A push rod for the eyes of an animatronic head; 40 a year, indoors, in view.

- Datum: the centre of the ball joint at its front end, measured along the rod.
- Ball stud: M2 thread 3 mm long, seat 3.2 mm from the ball's centre. The ball must sit 3.2 mm beside the rod's axis.
- Guides: two lugs, 34 mm over their outer faces, with round 4.05 mm holes or slots 4.2 mm high. The nearest lug is 9.2 mm behind the datum with the eye looking ahead.
- Travel: 3.7 mm back and 5.2 mm forward.
- Cross rod: bonded on by a yoke, 67 mm behind the datum for one pair of rods and 85 mm for the other. The yoke needs about 5 mm of rod beyond it.
- Load at the cross rod: 8.2 N along the rod, 18 mm beside it, and 4.6 N across it, 24 mm behind the rear lug.

The guides ask for a smooth, true 4 mm rod, so I start from ground stainless bar and leave its surface alone. Grade 303 cuts and taps easily and needs no plating, which would spoil the fit.

The load bends the rod at the rear lug. The couple of 8.2 × 18 = 148 N mm and 4.6 × 24 = 110 N mm across it combine to about 185 N mm. On a 4 mm rod that is about 30 MPa.

The ball is to sit exactly one stud length beside the axis, so the stud's seat must lie on the axis. The front end is therefore milled to half its thickness and tapped M2 through, 3 mm from the end. The remaining 2 mm give five threads.

The flat is 7 mm long and ends 4 mm behind the ball. At full rearward travel it is still about 1.5 mm short of the first lug.

One length of 94 mm serves both pairs and leaves 6 mm beyond the farther cross rod. Both ends have 0.4 mm chamfers to enter the guides.

The part in build123d (millimetres):

```python
"""Eye rod. Its front end is the origin; the flat looks along x."""

from build123d import *

ROD_D = 4
ROD_L = 94
ROD_CHAMFER = 0.4
ROD_FLAT_L, ROD_STUD_AT = 7, 3  # the front end is halved and tapped across for its ball stud
STUD_D = 2
X, Y, Z = Vector(1, 0, 0), Vector(0, 1, 0), Vector(0, 0, 1)


def place(at, x=X, z=Z):
    return Plane(origin=at, x_dir=x, z_dir=z).location


def block(x, y, z, mode=Mode.SUBTRACT):
    """A box between the pairs x, y and z."""
    with Locations([(sum(x) / 2, sum(y) / 2, sum(z) / 2)]):
        Box(*(abs(b - a) for a, b in (x, y, z)), mode=mode)


with BuildPart() as rod:
    Cylinder(ROD_D / 2, ROD_L, align=(Align.CENTER, Align.CENTER, Align.MAX))
    chamfer(rod.edges().filter_by(GeomType.CIRCLE), ROD_CHAMFER)
    block((0, ROD_D), (-ROD_D, ROD_D), (-ROD_FLAT_L, 0))
    with Locations(place((0, 0, -ROD_STUD_AT), Y, X)):
        Hole(STUD_D / 2)

result = rod.part
```
